A three-phase motor's stator is a stack of sheets 105 mm long, 210 to a motor and 1,050,000 a year, with a coil on each of twelve teeth. Centred on the shaft, the rotor inside is 102.6 across with ten poles and a mean gap field of 0.86 T; the aluminium housing outside has a 165 H7 bore, is put on hot, and alone must hold the stack against 67 N m at up to 100 °C, when the fit has lost 0.15 mm, without overstressing its 5.9 wall at -20 °C; and an insulator at each end has four 3.8 pegs on a 154 circle, in line with teeth. The field turns over at up to 167 Hz, a winding needle has to enter every slot, and fixtures need a mark to clock the stack by.

At a million sheets a year a progressive die is the only sensible way, from 0.5 strip of M400-50A coated with bonding varnish.

The bore is 104, which leaves a gap of 0.7. Each tooth gathers 27.2 mm of bore into 15 mm, so it runs at 0.86 x 27.2 / 15 = 1.56 T, short of hard saturation. Behind the slots at least 9 mm of yoke is left for half a tooth's flux, which needs 7.5. The slot mouth is 3.5 wide for the needle.

The outside is 165.25, so 0.10 of grip is left at 100 °C. Its die is held to -0.05 / +0.07, because a looser stack could turn when hot and a tighter one would strain the housing when cold. The peg holes, 4 across, and a 4 mm notch lie behind teeth, clear of the narrow yoke behind the slots.

The model, in CadQuery:

```python
"""Stator lamination."""

import math
import cadquery as cq

SHRINK_GRIP = 0.25  # stator sheets in the housing, which goes on at 200 C; 0.1 of it is left at 100 C, and holds 1300 N m
BORE_D = 165
SHEET_T = 0.5
SLOTS, STATOR_BORE, TOOTH_W = 12, 104, 15
SLOT_PITCH = 360 / SLOTS
STATOR_ANGLE = -SLOT_PITCH / 2  # the stack is turned by this in the motor, which brings a tooth on top, and behind it the notch by which the fixtures clock the stack; as drawn here, a slot is on top
NOTCH_ANGLE, NOTCH_W, NOTCH_R, NOTCH_FLOOR = 90 - STATOR_ANGLE, 4, 0.5, 80.5
SLOT_MOUTH, SLOT_TOP, SLOT_FLOOR, SLOT_R = 3.5, 54.5, 72.5, 1.5
PEG_CIRCLE = 154
PEG_HOLE = 4


def slot_corners():
    """A slot that lies along X, as (x, y) of its upper half: at the shoulder and at the floor."""
    half = math.radians(SLOT_PITCH / 2)
    return [(x, x * math.tan(half) - TOOTH_W / 2 / math.cos(half)) for x in (SLOT_TOP, SLOT_FLOOR)]


def both_halves(upper):
    """Corners over the X axis, led in by their mirror images."""
    return [(x, -y) for x, y in upper] + upper[::-1]


def slot_outline():
    (x0, y0), (x1, y1) = slot_corners()
    return both_halves([(STATOR_BORE / 2 - 2, SLOT_MOUTH / 2), (x0, SLOT_MOUTH / 2), (x0, y0), (x1, y1)])


NOTCH = both_halves([(BORE_D / 2 + 1, NOTCH_W / 2), (NOTCH_FLOOR, NOTCH_W / 2)])

slot = (
    cq.Workplane("XY")
    .polyline(slot_outline()).close()
    .extrude(SHEET_T)
    .edges("|Z and >X").fillet(SLOT_R)
)
notch = (
    cq.Workplane("XY")
    .polyline(NOTCH).close()
    .extrude(SHEET_T)
    .edges("|Z and <X").fillet(NOTCH_R)
)

sheet = (
    cq.Workplane("XY")
    .circle((BORE_D + SHRINK_GRIP) / 2)
    .circle(STATOR_BORE / 2)
    .polarArray(PEG_CIRCLE / 2, 45, 360, 4)
    .circle(PEG_HOLE / 2)
    .extrude(SHEET_T)
)
for i in range(SLOTS):
    sheet = sheet.cut(slot.rotate((0, 0, 0), (0, 0, 1), i * SLOT_PITCH))
sheet = sheet.cut(notch.rotate((0, 0, 0), (0, 0, 1), NOTCH_ANGLE))

result = sheet
```
